Front wheels of a 30 kg robotic mower need tyres that grip wet grass on 30° banks. Two go on each machine, 6,000 a year.

Datum: the wheel's axis and the inner edge of the rim.

- The rim's barrel measures 169.2 mm across at the inner edge and 168 mm at its outer end, 57 mm out.
- Ten keys stand 1.5 mm proud of the barrel. Each is 6 mm wide at the inner edge, narrows evenly to 4.9 mm and ends at 51 mm.
- A trim ring of 152 mm diameter lies on the rim's outer face and reaches 62 mm from the datum.
- Rolling diameter 200 mm.
- The wheel steers close to bodywork: stay between 0 and 63 mm along the axis.
- Load 75 N, with shocks of three times that. Drive torque up to 12 N m, both ways.
- Thorns, mud and sun. Nobody should have to pump it up.

At 75 N a wheel the tyre needs no air, so it can't go flat. I press it solid in natural rubber, which is supple enough for the tread to strip out of two mould halves. Sun and ozone crack plain natural rubber, so the compound must contain carbon black and an antiozonant.

The band over the barrel is about 7 mm thick in the middle. Bars 8.5 mm high bring it to 200 mm. There are 36, one every 10°, starting in turn from the left and right shoulder and running past the middle, so some bar is always biting. Near the middle, where both sets overlap, the gaps between their tips are about 10.5 mm. A notch divides each bar into a shoulder block and a crown.

Ten grooves fit over the rim's keys with a little play. At 12 N m each key takes about 12 / 0.085 / 10 = 14 N, so the bond to the rim needn't hold the torque alone. On the outside a lip 4 to 5 mm thick covers the rim's face up to the trim ring. The tyre is 62 mm wide.

The part in build123d (millimetres):

```python
"""Front tyre."""

import math
from collections import namedtuple
from build123d import *

DRAFT = 1.0
WHEEL_FACE = 62
Wheel = namedtuple("Wheel", "radius width carcass ring notch tab cover badge screws")
FRONT = Wheel(radius=100, width=62, carcass=91.5, ring=76, notch=63, tab=54, cover=49.5, badge=17.5, screws=41.5)
LUG_ROWS = 36
TREAD = 7.5
RIM_KEYS = 10
RIM_FACE = 57
UP = Vector(0, 0, 1)
CUT = Mode.SUBTRACT


def tan(degrees):
    return math.tan(math.radians(degrees))


def facets(corners):
    """The planes of the convex body that has these corners; two that lie within 2.5 degrees become one."""
    groups = []
    for face in sorted(ConvexPolyhedron(corners, mode=Mode.PRIVATE).faces(), key=lambda f: -f.area):
        group = next((g for g in groups if g[0].normal_at().get_angle(face.normal_at()) < 2.5), None)
        groups.append([face]) if group is None else group.append(face)
    total = lambda group, value: sum((value(f) * f.area for f in group), Vector()) / sum(f.area for f in group)
    return [Plane(total(g, Face.center), z_dir=total(g, Face.normal_at)) for g in groups]


def carved(planes, radius=0.0, wall=0.0):
    """The body behind all the planes, its edges rounded. With a wall: the room inside it; a negative wall grows it."""
    radius = radius if radius > wall else 0
    solid = Solid.make_box(2000, 2000, 2000, Plane((-1000, -1000, -1000)))
    for plane in planes:
        solid = solid.split(plane.offset(-(radius or wall)), Keep.BOTTOM).solid()
    return solid.offset_3d(None, radius - wall, kind=Kind.ARC).solid() if radius else solid


def hull(corners, radius=0.0, wall=0.0):
    return carved(facets(corners), radius, wall)


def outline(points, radius=0.0, z=0.0):
    """A face through (x, y) corners, rounded alike, or each (x, y, r) by its own radius."""
    wire = Wire.make_polygon([(p[0], p[1], z) for p in points])
    face = Face(wire)
    for p in points:
        if r := p[2] if len(p) > 2 else radius:
            face = face.fillet_2d(r, [face.vertices().sort_by_distance((p[0], p[1], z))[0]])
    return face if face.normal_at().Z > 0 else -face


def pad(points, z0, z1, draft=DRAFT, radius=0.0):
    """An outline drawn at z0 and raised or sunk to z1, narrowing by the draft; a negative draft widens it."""
    if not draft:
        return Solid.extrude(outline(points, radius, z0), (0, 0, z1 - z0))
    flat = [Vector(p[0], p[1]) for p in points]
    turn = math.copysign(1, sum(a.cross(b).Z for a, b in zip(flat, flat[1:] + flat[:1])))
    shift, far = abs(z1 - z0) * tan(draft), []
    for k, p in enumerate(points):
        a, b = ((q - o).normalized() for o, q in ((flat[k - 1], flat[k]), (flat[k], flat[(k + 1) % len(flat)])))
        corner = flat[k] + UP.cross(a + b) * (turn * shift / (1 + a.dot(b)))
        r = p[2] if len(p) > 2 else radius
        far.append((corner.X, corner.Y, r and r - shift * turn * math.copysign(1, a.cross(b).Z)))
    rings = [outline(points, radius, z0).outer_wire().edges(), outline(far, 0, z1).outer_wire().edges()]
    sides = [side_of_pad(edge, min(rings[1], key=lambda e: (e @ 0.5 - edge @ 0.5).length + 1e3 * (e.geom_type != edge.geom_type))) for edge in rings[0]]
    return Solid(Shell([outline(points, radius, z0), outline(far, 0, z1), *sides])).fix()


def side_of_pad(near, far):
    """The plane or conical face between an edge of a pad's outline and its fellow at the far end."""
    ends = [far @ 0, far @ 1][::1 if (near % 0.5).dot(far % 0.5) > 0 else -1]
    if near.geom_type == GeomType.LINE:
        return Face(Wire.make_polygon([near @ 0, near @ 1, ends[1], ends[0]]))
    axis = Axis(near.arc_center, (near @ 0 - near.arc_center).cross(near % 0))
    return Face.revolve(Edge.make_line(near @ 0, ends[0]), math.degrees(near.length / near.radius), axis)


def rect(x0, x1, y0, y1):
    return [(x0, y0), (x1, y0), (x1, y1), (x0, y1)]


def about(x, y, width, length):
    return rect(x - width / 2, x + width / 2, y - length / 2, y + length / 2)


def round_about(shapes, count, start=0.0):
    """Copies evenly spaced about z."""
    return [shape.rotate(Axis.Z, start + k * 360 / count) for k in range(count) for shape in shapes]


def barrel_r(wheel, z):
    """The seat of the tyre on its rim."""
    return wheel.carcass - TREAD + (RIM_FACE - z) * tan(0.6)


def rim_keys(wheel, grown=0.0):
    inner = WHEEL_FACE - wheel.width
    return round_about([pad(about(barrel_r(wheel, inner), 0, 3 + grown, 6 + grown), inner - grown, RIM_FACE - 6 + grown, 0.6)], RIM_KEYS)


wheel = FRONT

inner, middle, r = WHEEL_FACE - wheel.width, WHEEL_FACE - wheel.width / 2, wheel.carcass

tip = math.sqrt(wheel.radius ** 2 - 3.4 ** 2)

def row(side):
    """A bar from one shoulder past the middle, with a notch between its shoulder block and its crown."""
    across = lambda share: middle + side * (share - 0.5) * (wheel.width - 1)
    bar = hull([(x, s * half, z) for s in (1, -1) for x, half, z in ((r - 4, 5.6, across(0)), (r - 4, 5.6, across(0.76)), (tip, 3.4, across(0.02)), (tip, 3.4, across(0.74)))])
    return bar.cut(hull([(x, y, across(0.27) + s * half) for s in (1, -1) for y in (9, -9) for x, half in ((tip - 3.2, 1.2), (tip + 1, 2.8))]))

with BuildPart() as piece:
    with BuildSketch(Plane.XZ):
        with BuildLine():
            Polyline((r - 2.5, inner), (barrel_r(wheel, inner), inner), (barrel_r(wheel, RIM_FACE), RIM_FACE), (wheel.ring + 0.3, RIM_FACE), (wheel.ring + 0.3, WHEEL_FACE - 1),
                     (r - 6, WHEEL_FACE), (r - 2.5, WHEEL_FACE - 0.2))
            ThreePointArc((r - 2.5, WHEEL_FACE - 0.2), (r, middle), (r - 2.5, inner))
        make_face()
    revolve(axis=Axis.Z)
    add([*round_about([row(1)], LUG_ROWS // 2), *round_about([row(-1)], LUG_ROWS // 2, 360 / LUG_ROWS)])
    add(rim_keys(wheel, 0.2), mode=CUT)

result = piece.part
```
